The fixed strip of roof at a cabinet's outlet end. A swing arm is bolted through it.

Datum: middle of the end face; x inward, y across, heights from the roof's outer surface.

- The frame's top is 34 mm down and its sides are at y ±435. Its vertical corners have a 40 mm radius, and a 2 mm side strip follows them under the roof's rim.
- A cross member's inner face is at x 128, between side members at y ±395. M5 threads sit in it at y ±330, 54 mm down.
- A lid's edge begins at x 131.5.
- Arm bolts: M8 at x 20 and 108, y ±31. Under each, a spacer 24 mm in diameter and 32 mm high stands on the frame.
- Leads rise at x 64, y 0 into the arm's 30 mm bore.
- The arm brings 131 N m in any direction.

Painted to match the doors. 30 a year.

The spacers carry the arm's load straight to the frame, so this plate is clamped rather than bent. At the narrow bolt pitch of 62 mm, 131 N m pulls about 1.1 kN on each of two bolts. Sheet of 2 mm is enough between foot and spacers.

It is laser cut from DC01, 130 × 870 mm, with its two outer corners rounded to 40 mm over the side strip. The strip can be welded underneath before powder coating.

The inner edge turns down 66 mm. Its inside face meets the cross member at x 128, and its outside ends at 130, which leaves 1.5 mm to the lid. The flange spans y ±393, 2 mm short of each side member, and small notches free the ends of the bend. Two 6.5 mm holes in it take the M5 screws.

The arm bolts have 9 mm holes. A 45 mm hole in the middle leaves room round the arm's bore for the leads.

CAD program (build123d, mm):

```python
"""Roof plate. x and y as in the brief; z is measured up from the floor, with the roof's outer surface at z = 1109."""

import math
from build123d import *

HALF = 435
TOP = 1075
P = 40
Z_TOP = TOP - P / 2
Y_IN = HALF - P
ROOF_RAILS = (108, 636, 1122)
GAP = 2
ROOF_T, ROOF_END, Z_ROOF = 2, 130, 1109
PANEL_LAP = 12
ARM_X = (P / 2 + ROOF_RAILS[0]) / 2
ARM_BOLTS = (ROOF_RAILS[0] - P / 2, 62)
SPIGOT = 45
CUT = Mode.SUBTRACT


def corners(across, along, centre=(0, 0)):
    return [(centre[0] + i * across / 2, centre[1] + j * along / 2) for i in (-1, 1) for j in (-1, 1)]


def outline(points, radius=0):
    """A polygon as a sketch, its corners rounded."""
    with BuildSketch() as sketch:
        with BuildLine():
            Polyline(*points, close=True)
        make_face()
        if radius:
            fillet(sketch.vertices(), radius)
    return sketch.sketch


def oblong(x0, x1, y0, y1):
    return [(x0, y0), (x1, y0), (x1, y1), (x0, y1)]


def centred(w, h, at=(0, 0)):
    return oblong(at[0] - w / 2, at[0] + w / 2, at[1] - h / 2, at[1] + h / 2)


def wall(plane, points, t, radius=0, mode=Mode.ADD):
    """An outline on a plane, extruded by t."""
    extrude(plane * outline(points, radius), amount=t, dir=plane.z_dir, mode=mode)


def pierce(plane, points, d, reach, slot=0, angle=0):
    """Holes, or slots that are so much longer, cut to both sides of a plane."""
    with BuildSketch(plane) as sketch:
        with Locations(*points):
            SlotOverall(d + slot, d, rotation=angle) if slot else Circle(d / 2)
    extrude(sketch.sketch, amount=reach, both=True, mode=CUT)


def fold(plane, a, b, angle, t, r=0):
    """A bend on the edge a-b of the sheet that lies on plane, right of a-b; positive toward the plane's z.
    Gives the plane of the next wall: origin amid the edge, x along it, y outward."""
    r = r or t
    a, b = plane.from_local_coords(a), plane.from_local_coords(b)
    edge = Plane((a + b) / 2, b - a, plane.z_dir)
    lift = r + t if angle > 0 else -r
    section = edge * (Plane.XZ * outline(centred((b - a).length, t, (0, t / 2))))
    revolve(section, Axis(edge.origin + edge.z_dir * lift, edge.x_dir * math.copysign(1, angle)), abs(angle))
    return Plane(edge.location * Pos(0, 0, lift) * Rot(angle, 0, 0) * Pos(0, 0, -lift))


def flange(plane, a, b, height, t, angle=90):
    """A square flange, height over the outside, with an inside radius of one thickness."""
    face = fold(plane, a, b, angle, t)
    wall(face, oblong(-math.dist(a, b) / 2, math.dist(a, b) / 2, 0, height - 2 * t), t)
    return face


ROOF_SCREWS = [(y, Z_TOP) for y in (-330, 330)]

with BuildPart() as roof:
    top, root, half = Plane.XY.offset(Z_ROOF - ROOF_T), ROOF_END - 2 * ROOF_T, Y_IN - GAP
    with BuildSketch(top) as plan:
        side = [(0, HALF), (ROOF_END, HALF), (ROOF_END, half + 3), (root - 2, half + 3), (root - 2, half), (root, half)]
        add(outline([(x, -y) for x, y in side] + side[::-1]))
        fillet(plan.vertices().group_by(Axis.X)[0], P)
    extrude(amount=ROOF_T)
    flange(top, (root, half), (root, -half), Z_ROOF - Z_TOP + PANEL_LAP, ROOF_T, -90)
    pierce(top, corners(*ARM_BOLTS, (ARM_X, 0)), 9, ROOF_T)
    pierce(top, [(ARM_X, 0)], SPIGOT, ROOF_T)
    pierce(Plane.YZ.offset(ROOF_END), ROOF_SCREWS, 6.5, ROOF_T)

result = roof.part
```
